When a robot's torch hits something, a sprung ring in its mount tips and trips a switch. The foot is the fixed post through the middle of that ring.

Datum: the foot's seating face on an insulating disc, z toward the torch.

- Disc: recess 25 mm, 4 deep; four M5 threads on a 56 mm circle.
- Tipping ring: bore 40, 92 outside, from z 22 to 30. It must be free to tilt, and be stopped after 4.5 mm.
- Fixed head beyond it: back face at z 31.5, 16 mm bore 4 deep, 11.5 mm thick in the middle. One M10 x 25 screw holds it, and a 4 mm dowel 12.5 mm off the axis, midway in angle between two of the disc's M5 threads, clocks it.
- A 500 N spring clamps the ring to the head's back; the head takes both forces, so the foot carries only knocks and the torch's weight.
- The ring lets go at 13 to 15 N m.
- The head must not shift in a knock.

Everything lies on one axis, so the post is turned, in C45 for a strong M10 thread and a hard-wearing stop.

From the disc up there is a 24.9 mm pilot, then a flange of 68 x 6 mm for the four M5 screws. A 46 mm shoulder ends at z 17.5, which is 4.5 mm below the ring, and catches it 3 mm outside its bore. Its side also clears the screw heads, by 0.75 mm.

The neck is 34 mm, so the ring has 3 mm all round to tilt. Even with the thread in it, 15 N m gives only about 4 MPa there. On top, a 15.96 mm pilot centres the head, and the reamed dowel hole beside it stops it from turning. The thread is 19 mm deep, and the screw uses 16.5.

CAD program (OpenSCAD, mm):

```openscad
// Sensor foot.

$fn = 96;

LEAD_IN = 0.5;
PLAY = 0.04;
TIGHT = 0.01;  // a hole is so much under a dowel that is pressed in
PITCH = 1.5;  // M10
TAP_DRILL = 8.5;  // M10
CLEAR = 5.5;  // M5
eps = 0.01;

FLANGE_RECESS = 25;
FOOT_X = 180;
SEAT_X = 202;
HOLDER_X = 210;
MOUNT_CIRCLE = 56;
SENSOR_TRAVEL = 4.5;
HEAD_GAP = 1.5;
HEAD_PILOT = 16;
SENSOR_HEAD_X = HOLDER_X + HEAD_GAP;
HEAD_DOWEL_R = 12.5;
NECK_END = SENSOR_HEAD_X - FOOT_X;

START = -2.5;
SPIGOT_R = (FLANGE_RECESS - 0.1) / 2;
FLANGE_R = 68 / 2;
FLANGE_TOP = 6;
BODY_R = 46 / 2;
BODY_TOP = SEAT_X - SENSOR_TRAVEL - FOOT_X;
NECK_R = 34 / 2;
PILOT_R = (HEAD_PILOT - PLAY) / 2;
PILOT_TOP = NECK_END + 3;
TAP_SIZE = 10;
TAP_DEPTH = 19;
DOWEL = 4;
DOWEL_DEPTH = 6;

// Points (radius, z) along the outside, with a chamfer on each corner that stands out.
module half_section() {
    polygon([
        [0, START],
        [SPIGOT_R - LEAD_IN, START],
        [SPIGOT_R, START + LEAD_IN],
        [SPIGOT_R, 0],
        [FLANGE_R - LEAD_IN, 0],
        [FLANGE_R, LEAD_IN],
        [FLANGE_R, FLANGE_TOP - LEAD_IN],
        [FLANGE_R - LEAD_IN, FLANGE_TOP],
        [BODY_R, FLANGE_TOP],
        [BODY_R, BODY_TOP - LEAD_IN],
        [BODY_R - LEAD_IN, BODY_TOP],
        [NECK_R, BODY_TOP],
        [NECK_R, NECK_END - LEAD_IN],
        [NECK_R - LEAD_IN, NECK_END],
        [PILOT_R, NECK_END],
        [PILOT_R, PILOT_TOP - LEAD_IN],
        [PILOT_R - LEAD_IN, PILOT_TOP],
        [0, PILOT_TOP]
    ]);
}

// A hole that goes down from z = 0.
module hole(d, depth) {
    translate([0, 0, -depth])
        cylinder(d = d, h = depth + eps);
}

module tapped_hole(size, depth) {
    hole(size, depth);
    hole(TAP_DRILL, depth + 2 * PITCH);
}

difference() {
    rotate_extrude()
        half_section();

    for (a = [45 : 90 : 315])
        rotate([0, 0, a])
            translate([MOUNT_CIRCLE / 2, 0, -eps])
                cylinder(d = CLEAR, h = FLANGE_TOP + 2 * eps);

    translate([0, 0, PILOT_TOP])
        tapped_hole(TAP_SIZE, TAP_DEPTH);

    translate([0, HEAD_DOWEL_R, NECK_END])
        hole(DOWEL - TIGHT, DOWEL_DEPTH + 1);
}
```
